Please design one arm of a 5 GHz dipole for a beam-powered drone. The dipole stands square to an upright circuit sheet, 0.08 mm thick, with one arm reaching out on each side. At the feed a second such sheet is glued flush behind it, which makes the edge 0.16 mm thick. Both arms are soldered to the same face. We want one shape for both, turned over for the second: 20 a year.

The datum is the sheet's lower edge at the feed's centre. The arms' feet are centred 0.75 mm to either side of it and may reach 1.5 mm up the sheet. The arm must not touch the sheet's edge on the way across.

The floor is 10.5 mm below the edge when the drone stands, and the arm should stay 5 mm clear of it. Falls of more than about 15 mm will make it touch, and it must spring back. The wings blow air straight down past it. Half a wavelength is 30 mm.

The arm must solder well and spring back, so it is phosphor bronze foil, 0.05 mm thick and 1 mm wide. At 5 GHz the current runs in the outer few micrometres, so thicker metal would only add mass. The arm weighs 6 mg.

It is 13.8 mm long along its middle, somewhat under the 15 mm quarter wave, because a lacquered strip resonates a little short. The final length is to be tuned on the bench.

The foot laps the sheet by 1.5 mm, and 0.5 mm stays free between the two feet. Below the edge the strip turns sideways, which leaves 0.4 mm under the sheet. The arm turned over can therefore cross beneath it.

Both turns lie in the flat pattern, so the only forming is one 90° bend of 0.4 mm radius over a mandrel. The outer part then stands on edge to the wings' air. It droops by 22°, and its tip stays 5.7 mm above the floor. Lacquer covers all but the foot.

The model, in FreeCAD:

```python
"""Cross arm, as it lies before it is turned over.

The origin is the middle of the foot's upper end, 1.5 mm above the sheet's lower edge and 0.75 mm beside the feed's centre.
x runs down the sheet, y away from the feed's centre, and z off the soldered face.
"""

import math
import FreeCAD as App
import Part
from FreeCAD import Vector

FLAT = 0.1
ARM_W = 1
ARM_T = 0.05
CROSS_ARM = [("run", 1.7), ("turn", 90, 0.7), ("run", FLAT), ("bend", 90, 0.4), ("run", 0.3), ("turn", -22, 4), ("run", 8.4)]


def pivot(step):
    kind, angle, radius = step
    reach = math.copysign(radius, angle)
    if kind == "bend":
        return Vector(0, 0, reach), Vector(0, -reach, 0)
    return Vector(0, reach, 0), Vector(0, 0, reach)


def after(steps):
    """Where a strip has got to."""
    at = App.Placement()
    for step in steps:
        if step[0] == "run":
            at = at * App.Placement(Vector(step[1], 0, 0), App.Rotation())
        else:
            centre, axis = pivot(step)
            at = at * App.Placement(Vector(0, 0, 0), App.Rotation(axis, abs(step[1])), centre)
    return at


width = ARM_W
thickness = ARM_T
steps = CROSS_ARM

y, z = width / 2, thickness / 2
profile = Part.Face(Part.makePolygon([
    Vector(0, -y, -z), Vector(0, y, -z), Vector(0, y, z), Vector(0, -y, z), Vector(0, -y, -z),
]))

pieces = []
for k, step in enumerate(steps):
    if step[0] == "run":
        piece = profile.extrude(Vector(step[1], 0, 0))
    else:
        centre, axis = pivot(step)
        piece = profile.revolve(centre, axis, abs(step[1]))
    piece.Placement = after(steps[:k])
    pieces.append(piece)

result = pieces[0].multiFuse(pieces[1:]).removeSplitter()
Part.show(result)
```
